On a slit valve's air-driven actuator, this part carries a bought signal receptacle on the outside of the side wall, in surroundings at 5 to 60 °C, loaded by hand as the cable is plugged in and pulled out. From the centre of the wall's 20 mm cable hole, four M3 threads, 7.5 mm deep, lie 15 mm either way along the wall and 20 mm either way across its 48 mm wide flat; the receptacle shares that centre and has a 5 mm flange with two 3.4 mm holes 16 mm either way across the flat, an 18 mm boss reaching 7 mm behind the flange, and solder contacts reaching 10 mm. The contacts must end outside the wall, so that its hole stays free for the leads, and the receptacle goes on after this part, from outside, with its leads already soldered; 400 are needed a year.

The contacts set the thickness: they reach 10 mm behind the flange, so a 10 mm plate ends them level with the wall's outer face.

I mill it from aluminium 6061. Every hole runs straight through, square to the broad faces, and 400 a year does not call for a die. It is anodised black.

The 20 mm centre hole leaves 1 mm round the boss and matches the wall's hole, so the leads meet no step. Four 3.4 mm holes take M3 × 16 screws, which enter the wall by 6 mm.

The back lies flat against the wall, which leaves no room behind it for nuts. The receptacle's two holes are therefore M3 threads in the plate itself. M3 × 12 screws engage 7 mm and stop 3 mm short of the wall.

The outline is 38 × 47 mm with 2 mm corners. It supports the 5.6 mm heads of the corner screws fully and stays within the 48 mm flat.

The model, in CadQuery:

```python
"""Connector plate."""

import cadquery as cq

CLEAR = {2: 2.4, 3: 3.4, 5: 5.5, 6: 6.6}
PLATE_L = 38
PLATE_H = 47
PLATE_T = 10
PLATE_R = 2
CABLE_HOLE = 20
PLATE_SCREW_DX = 15
PLATE_SCREW_Z = 20
EAR_Z = 16
SIDES = (-1, 1)
PLATE_SCREWS = [(s * PLATE_SCREW_DX, t * PLATE_SCREW_Z) for s in SIDES for t in SIDES]
EARS = [(0, s * EAR_Z) for s in SIDES]

result = (
    cq.Workplane("XY")
    .box(PLATE_L, PLATE_H, PLATE_T, centered=(True, True, False))
    .edges("|Z")
    .fillet(PLATE_R)
    .faces(">Z")
    .workplane(origin=(0, 0, PLATE_T))
    .hole(CABLE_HOLE)
    .pushPoints(PLATE_SCREWS)
    .hole(CLEAR[3])
    .faces(">Z")
    .workplane(origin=(0, 0, PLATE_T))
    .pushPoints(EARS)
    .hole(3)
)
```
